Inside a mobile robot's base, the top deck has to be held 256 mm above the chassis floor at four points, and this part does that at each of them. The floor is a 4 mm plate with a 6.6 mm hole at the point, the deck a 6 mm plate with a hole countersunk for an M6 screw, and both can be reached only from their outer faces once the base is closed. Take 700 N of compression, as if all that the deck carries, 50 kg of payload and a tower of about 20 kg, stood on one point; the place is dry, and four are needed a year.

The job is a fixed distance between two plates that can be screwed only from outside, so I use a round bar with an M6 thread in each end. It is 16 mm aluminium, faced to 256 mm in the lathe, which sets the deck's height directly.

The threads are 16 mm deep. A 16 mm screw through the floor enters 12 mm, and a 20 mm countersunk screw through the deck enters 14 mm. A round post would turn with the second screw, so a 4 mm cross hole at mid-height takes a pin to hold it.

That hole is also the weakest section: about 201 − 4 × 16 = 137 mm². At 700 N it sees 5.1 MPa, so strength does not set the diameter. The ends have 0.5 mm chamfers.

The part in CadQuery (millimetres):

```python
"""Post."""

import cadquery as cq

PITCH = {3: 0.5, 4: 0.7, 5: 0.8, 6: 1, 8: 1.25}
LEAD_IN = 0.5
FLOOR_Z = 32
FLOOR_T = 4
FLOOR_TOP = FLOOR_Z + FLOOR_T
DECK_TOP = 298
DECK_T = 6
DECK_Z = DECK_TOP - DECK_T
BAY_H = DECK_Z - FLOOR_TOP
POST_D = 16
END_TAP = 16
TOMMY_D = 4  # a cross hole by which the post is held while its screws are tightened


def drill_depth(m, depth):
    return depth + 2 * PITCH[m]


def tapped_blind(m, depth):
    core = m - PITCH[m]
    drilled = drill_depth(m, depth)
    return (
        cq.Workplane("XZ")
        .polyline([
            (0, 0),
            (m / 2, 0),
            (m / 2, depth),
            (core / 2, depth),
            (core / 2, drilled),
            (0, drilled + 0.3 * core),
        ])
        .close()
        .revolve(360, (0, 0, 0), (0, 1, 0))
    )


end_tap = tapped_blind(6, END_TAP)
tommy_hole = (
    cq.Workplane("YZ", origin=(0, 0, BAY_H / 2))
    .circle(TOMMY_D / 2)
    .extrude(POST_D, both=True)
)

post = (
    cq.Workplane("XY")
    .circle(POST_D / 2)
    .extrude(BAY_H)
    .faces("<Z or >Z")
    .edges()
    .chamfer(LEAD_IN)
    .cut(end_tap)
    .cut(end_tap.mirror("XY").translate((0, 0, BAY_H)))
    .cut(tommy_hole)
)

result = post
```
